A toy's white left upper arm is a curved tube, open along its underside so that the leads to the hand can be laid in, and this part closes it and shows as a dark ribbed joint. From the shoulder axis, the tube's middle line drops by 0, 5.5, 11.1 and 13.9 mm at 40.3, 47, 54.5 and 60.5 mm outboard of the toy's middle plane, while it moves up to 3 mm forward and its radius shrinks from 10 to 9.1 mm; its walls are 1.7 mm, its edge lies 3 mm below the middle line, and a 12 mm journal enters at the inner end. Inside, the arm offers a boss for a 2.2 x 6.5 mm tapping screw at 48 mm outboard, 10.2 mm down, and a 2.2 mm hole at 56 mm outboard, 15.8 mm down and 4.4 mm forward; a sleeve covers the outer end and strikes the part when the elbow is fully folded, and 100,000 are needed a year.

The strip continues the arm's own tube below the open edge, so it follows the same curve, 0.15 mm under the arm's surface. It runs from the arm's root to 59.5 mm, where the sleeve hides its end. The wall is 1.55 mm in a cut square to the shoulder axis, which leaves the arm's channel free for the leads. As the tube slopes by nearly 40 degrees, the underside is only about 1.2 mm thick where it is steepest.

Eight round ribs at a pitch of 2.4 mm give the look of a bellows, and stand about 0.35 mm above the strip. I mould it in black ABS, so the colour needs no paint.

One screw and one peg hold it. The screw tube stands under the arm's boss, with the head sunk from below. The 2.1 mm peg enters the arm's hole and stops the strip from turning about the screw. The inner end has a round cut-out of 12.3 mm for the journal.

The part in FreeCAD (millimetres):

```python
"""Left arm insert."""

import FreeCAD as App
import Part
from FreeCAD import Vector
from math import radians, tan

X, Y, Z = Vector(1, 0, 0), Vector(0, 1, 0), Vector(0, 0, 1)
CLEAR_D = 2.4
COUNTERBORE_D = 4.7
TUBE_D = 7.4
SEAT_T = 1.5
JOURNAL_D = 12
ROOT_WALL = 3.5
UPPER_ARM = [(40.3, 0, 0, 10), (47, -0.1, -5.5, 9.8), (54.5, 0.6, -11.1, 9.6), (60.5, 3, -13.9, 9.1), (65, 6.6, -14.3, 8.3)]  # x, y, z, radius
ELBOW = (66.9, 8.3, -14.3)
ARM_WALL, INSERT_DROP, INSERT_END, INSERT_RIBS, INSERT_SCREW_X, INSERT_PEG_X = 1.7, 3, 59.5, (42, 2.4, 8), 48, 56


def peg(at, way, d, length, draft=1.0):
    """A round post or core pin: d across at its start, narrowing by the draft."""
    tip = d / 2 - length * tan(radians(draft))
    return Part.makeCone(d / 2, tip, length, at, way) if draft else Part.makeCylinder(d / 2, length, at, way)


def beyond(at, way, size=100):
    """All that lies on one side of a plane."""
    box = Part.makeBox(size, size, size / 2, Vector(-size / 2, -size / 2, 0))
    box.Placement = App.Placement(at, App.Rotation(Z, way))
    return box


def screw_way(at, way, length):
    """Clearance hole and counterbore of a tapping screw, from the face that is drawn tight toward the screw's head."""
    return [peg(at - way * 0.5, way, CLEAR_D, SEAT_T + 1, 0), peg(at + way * SEAT_T, way, COUNTERBORE_D, length, -0.6)]


def arm_at(x):
    """y, z and radius of the upper arm's middle line."""
    a, b = next((a, b) for a, b in zip(UPPER_ARM, UPPER_ARM[1:]) if x <= b[0])
    return [u + (v - u) * (x - a[0]) / (b[0] - a[0]) for u, v in zip(a[1:], b[1:])]


def arm_tube(depth):
    wires = []
    for x, y, z, r in UPPER_ARM:
        wire = Part.Wire(Part.makeCircle(r - depth))
        wire.Placement = App.Placement(Vector(x, y, z), App.Rotation(Y, 90))
        wires.append(wire)
    return Part.makeLoft(wires, True, False, False, 8)


def under_arm(drop):
    """All that lies more than drop below the upper arm's middle line."""
    line = [Vector(x, -40, z - drop) for x, _, z, _ in UPPER_ARM[:4]]
    curve = Part.BSplineCurve()
    curve.interpolate(Points=line, InitialTangent=Vector(1, 0, -0.85).normalize(), FinalTangent=X)
    a, b = line[0], line[-1]
    corners = [b, b + X * 50, Vector(b.x + 50, -40, -70), Vector(a.x, -40, -70), a]
    return Part.Face(Part.Wire([curve.toShape(), *Part.makePolygon(corners).Edges])).extrude(Y * 90)


def root_face(x, below=0.3):
    """All that lies inboard of the arm's flat root, which has draft both ways."""
    points = [(x, 0), (x + 0.3, 25), (0, 25), (0, -25), (x + below, -25), (x, 0)]
    return Part.Face(Part.makePolygon([Vector(px, -30, pz) for px, pz in points])).extrude(Y * 60)


def insert_seat(x):
    y, z, _ = arm_at(x)
    return Vector(x, y + (3.2 if x == INSERT_PEG_X else 0), z - INSERT_DROP - 1)


def insert_end():
    return beyond(Vector(INSERT_END, 0, ELBOW[2]), Vector(1, 0, -0.06))


def make_right_arm_insert():
    """The ribbed black strip that closes the upper arm."""
    root, (first, pitch, count) = UPPER_ARM[0][0], INSERT_RIBS
    screw, pin = insert_seat(INSERT_SCREW_X), insert_seat(INSERT_PEG_X)
    ribs = []
    for x in (first + k * pitch for k in range(count)):
        y, z, r = arm_at(x)
        ribs.append(Part.makeTorus(r - 0.8, 1, Vector(x, y, z), X, -180, 180))
    strip = arm_tube(0.15).multiFuse(ribs)
    strip = strip.common(under_arm(INSERT_DROP + 0.03))
    for tool in (root_face(root + 0.1), insert_end(), peg(Vector(root - 1, 0, 0), X, JOURNAL_D + 0.3, ROOT_WALL + 1.2, 0)):
        strip = strip.cut(tool)
    strip = strip.cut(arm_tube(ARM_WALL).cut(root_face(root + 1.7)))
    for at, d in ((screw, TUBE_D - 0.4), (pin, 3.4)):
        strip = strip.fuse(peg(at, -Z, d, 12, -0.6).common(arm_tube(ARM_WALL / 2)))
    strip = strip.fuse(peg(pin, Z, 2.1, 2.5, 1))
    for tool in screw_way(screw, -Z, 12):
        strip = strip.cut(tool)
    return strip


result = make_right_arm_insert().mirror(Vector(0, 0, 0), X)
Part.show(result)
```
